Seventy-eight of these make one endless track of a small indoor robot, and the same piece must serve the left and right tracks, which takes 312,000 a year. Steel pins, 1.5 mm thick and 44 mm long with a 1.65 mm knurl over the last 4 mm, join neighbours at 8 mm pitch when pulled, and the chain must bend inward by up to 22° at each joint in use, and by 28° at the link that closes the loop. Measured from the track's inner edge, two sprocket discs 1.9 mm thick mesh at 3.05 and 32.95 mm, and wheels made of two discs with a 17 mm gap run centred on 18 mm and must not wander off. The pull reaches 30 N, on hard floors and carpet; the tray that stores the robot leaves at most 58 mm of width.

At 312,000 a year I can pay for a mould with slides, and PA6 wears well against both steel pins and aluminium teeth. The mould parts through the two pin axes, and slides from both edges form the pin holes.

The link is 44.5 mm wide. Four knuckles, 4.5 mm wide, turn on the next pin with 0.25 mm of play each side. Their holes are 1.7 mm; the link's own pin sits in 1.55 mm, where the knurl bites. Pulling takes up 0.1 mm in the larger hole, so I mould 7.9 mm between holes to get 8.

An open notch and a window, each centred near its disc, let the teeth push on the fixed knuckles that lie there. Two tapered horns, 4.5 mm high, run between the wheel discs with 0.7 mm to spare. A rib across the ground side stands 1.6 mm beyond the knuckle for grip.

Beside the running holes, 2 x 0.85 x 18 = 31 mm² carries 30 N, about 1 MPa.

CAD program (build123d, mm):

```python
"""Track link."""

from build123d import *

SIDES = (-1, 1)  # toward the link's inner edge, toward its outer edge
SHEET = 1.9  # the stock gauge nearest to 2
PITCH = 8
TRACK_W = 44.5
KNUCKLE_R, GROUSER_H, LINK_PLAY = 1.7, 3.3, 0.25
PIN_D = 1.5
PIN_GRIP_HOLE, PIN_RUN_HOLE = 1.55, 1.7
LINK_L = PITCH - (PIN_RUN_HOLE - PIN_D) / 2  # from hole to hole: pulled, each pin bears on the far wall of its running hole
RUN_KNUCKLES, RUN_KNUCKLE_W = (8.5, 18, 27.5, 38), 4.5  # middles, from the inner edge
TOOTH_ROW_W = 3.4
HORN_W, HORN_H, HORN_PLAY = 1.6, 4.5, 0.7
TRACK_Y = 91.5  # inner edge
WHEEL_Y = 109.5  # middle of wheels and sprocket
WHEEL_GAP = 17
SPROCKET_GAP = 28
TOOTH_ROWS = [WHEEL_Y - TRACK_Y + s * (SPROCKET_GAP + SHEET) / 2 for s in SIDES]
HORN_YS = [WHEEL_Y - TRACK_Y + s * ((WHEEL_GAP - HORN_W) / 2 - HORN_PLAY) for s in SIDES]
POCKET_R, POCKET_W = KNUCKLE_R + LINK_PLAY, RUN_KNUCKLE_W + 2 * LINK_PLAY


def across(y):
    """A sketch plane across the link at y, drawn in x and z."""
    return Plane.XZ.offset(-y)


def link_pockets(top):
    """The room for the knuckles of the link before."""
    with BuildPart() as pockets:
        with Locations(*[(POCKET_R, y, -POCKET_R) for y in RUN_KNUCKLES]):
            Box(PITCH, POCKET_W, POCKET_R + top, align=(Align.MAX, Align.CENTER, Align.MIN))
    return pockets.part


def link_body():
    """The link without its pin holes. Its own pin lies on the y axis, the next one's hole at x = LINK_L; -z is the ground."""
    r, web_end, pockets = KNUCKLE_R, LINK_L - POCKET_R, link_pockets(2 * KNUCKLE_R)
    notch, window = TOOTH_ROWS[0] + TOOTH_ROW_W / 2, TOOTH_ROWS[1]
    with BuildPart() as link:
        # grouser, its ends sloped
        with BuildSketch(across(0)):
            Polygon((-1.4, 0), (-0.9, -GROUSER_H), (1.1, -GROUSER_H), (1.6, 0), align=None)
        extrude(amount=-TRACK_W)
        with BuildSketch(Plane.YZ):
            Polygon((0, 0), (0, -r), (3.5, -GROUSER_H), (TRACK_W - 5, -GROUSER_H), (TRACK_W, -r), (TRACK_W, 0), align=None)
        extrude(amount=PITCH, both=True, mode=Mode.INTERSECT)
        # the knuckle that grips the pin
        with BuildSketch(across(0)):
            Circle(r)
        extrude(amount=-TRACK_W)
        # web that the wheels run on, with the notch and the window for the sprocket
        with BuildSketch():
            Polygon((0, notch), (web_end, notch), (web_end, TRACK_W), (0, TRACK_W), align=None)
            with Locations((0, window)):
                Rectangle(2 * PITCH, TOOTH_ROW_W, mode=Mode.SUBTRACT)
            with Locations(*[(0, y) for y in RUN_KNUCKLES]):
                Rectangle(LINK_L, RUN_KNUCKLE_W, align=(Align.MIN, Align.CENTER))
        extrude(amount=r)
        for y in RUN_KNUCKLES:
            # a knuckle that turns on the next pin, and the V of ribs that ties it to the grouser
            with BuildSketch(across(y)):
                with Locations((LINK_L, 0)):
                    Circle(r)
            extrude(amount=RUN_KNUCKLE_W / 2, both=True)
            with BuildSketch(Plane.XY):
                with Locations((0, y)):
                    Polygon((2.8, -1.4), (web_end + 1, -RUN_KNUCKLE_W / 2), (web_end + 1, RUN_KNUCKLE_W / 2), (2.8, 1.4), align=None)
                    Polygon((2.8, -0.5), (web_end + 1, -1.35), (web_end + 1, 1.35), (2.8, 0.5), align=None, mode=Mode.SUBTRACT)
            extrude(amount=-1.4)
            with Locations((0.5, y, 0)):
                Box(2.3, POCKET_W + 1, 2.8, align=(Align.MIN, Align.CENTER, Align.MAX))
        add(pockets, mode=Mode.SUBTRACT)
        # horns that run between the wheel discs
        for y in HORN_YS:
            with BuildSketch(Plane.XY.offset(r)):
                with Locations((LINK_L / 2, y)):
                    Rectangle(3.8, HORN_W)
            with BuildSketch(Plane.XY.offset(r + HORN_H)):
                with Locations((LINK_L / 2, y)):
                    Rectangle(1.4, HORN_W - 0.6)
            loft()
    return link.part


body = link_body()
with BuildPart() as link:
    add(body)
    with BuildSketch(across(0)):
        Circle(PIN_GRIP_HOLE / 2)
        with Locations((LINK_L, 0)):
            Circle(PIN_RUN_HOLE / 2)
    extrude(amount=-TRACK_W, mode=Mode.SUBTRACT)

result = link.part
```
